On the back of a motor, a round sensor cover must be held down evenly and yet be free to turn until its angle is set. The cover's body is 50.3 mm across, with an R0.5 corner where it meets its foot; the foot is 56 mm across, and its upper side lies 2.3 mm above the housing's flat. Three M3 threads in that flat are on a 63 mm circle, at 90°, 210° and 330°. The housing's wall stands at 86.6 mm diameter, and at 0° a 7 mm bundle of wires rises 36 mm from the centre. The force needed is about 500 N at each screw, all of it on the foot. The place is dry but unpainted, and 6,000 motors a year need one each.

A loose flat ring presses the foot at three even places, beside its screws, and lets the cover turn until they are tight. It is pierced and blanked from 2.5 mm S355, tumbled, and zinc plated against rust.

The bore is 51.6 mm, which clears the cover's corner radius and still leaves about 2 mm of overlap on the foot. The ring itself is 59 mm outside and stays well inside the wires. Only at the three screws does it grow ears, of R5.5, blended in with R4.

The ears stand over a gap, so each bends like a short lever. From the screw to the foot's edge is 3.5 mm: 500 N × 3.5 mm / 11.5 mm³ is about 150 MPa in the ear. The ring is only 3.7 mm wide and must carry that moment on from ear to ear: midway, 1,750 N·mm / (2 × sin 60°) / 3.9 mm³ is about 260 MPa. Beside the ears it is twisted too, and 190 MPa of bending with 130 MPa of shear count as √(190² + 3 × 130²), or about 300 MPa. S355 yields at 355 MPa, so it bears this, but with little to spare. The 500 N comes at 0.3 N·m. The usual 1.2 N·m for an M3 would bring four times the stress and bend the ring, so the screws are set in turn to 0.3 N·m and held by thread locker.

The model, in FreeCAD:

```python
"""Resolver clamp. Its underside, at z = 0, lies on the cover's foot, 2.3 mm above the housing's flat."""

from math import acos, cos, degrees, radians, sin

import FreeCAD as App
import Part
from FreeCAD import Vector

M3_CLEAR = 3.4
CLAMP_ID = 51.6
CLAMP_OD = 59
CLAMP_T = 2.5
CLAMP_PCD = 63
CLAMP_EAR_R = 5.5
CLAMP_ANGLES = (90, 210, 330)
FILLET_R = 4


def polar(r, angle):
    return Vector(r * cos(radians(angle)), r * sin(radians(angle)), 0)


def arc(start, middle, end):
    return Part.Arc(start, middle, end).toShape()


def fillet_points(ear, angle):
    """Start on the ring, middle, and end on the ear of the fillet centred at this angle."""
    centre = polar(CLAMP_OD / 2 + FILLET_R, angle)
    on_ring = polar(CLAMP_OD / 2, angle)
    on_ear = ear + (centre - ear) * (CLAMP_EAR_R / (CLAMP_EAR_R + FILLET_R))
    inward = ((on_ring + on_ear) * 0.5 - centre).normalize()
    return on_ring, centre + inward * FILLET_R, on_ear


ears = [polar(CLAMP_PCD / 2, a) for a in CLAMP_ANGLES]

# angle between an ear and the centres of its fillets, seen from the axis
to_fillet = CLAMP_OD / 2 + FILLET_R
to_ear = CLAMP_PCD / 2
spread = degrees(acos((to_fillet**2 + to_ear**2 - (CLAMP_EAR_R + FILLET_R)**2) / (2 * to_fillet * to_ear)))

edges = []
for a, ear in zip(CLAMP_ANGLES, ears):
    ring_1, middle_1, ear_1 = fillet_points(ear, a - spread)
    ring_2, middle_2, ear_2 = fillet_points(ear, a + spread)
    edges += [
        arc(ring_1, middle_1, ear_1),
        arc(ear_1, polar(CLAMP_PCD / 2 + CLAMP_EAR_R, a), ear_2),
        arc(ear_2, middle_2, ring_2),
        arc(ring_2, polar(CLAMP_OD / 2, a + 60), polar(CLAMP_OD / 2, a + 120 - spread)),
    ]

outline = Part.Face(Part.Wire(edges))
clamp = outline.extrude(Vector(0, 0, CLAMP_T))
clamp = clamp.cut(Part.makeCylinder(CLAMP_ID / 2, CLAMP_T))
for ear in ears:
    clamp = clamp.cut(Part.makeCylinder(M3_CLEAR / 2, CLAMP_T, ear))

result = clamp
Part.show(result)
```
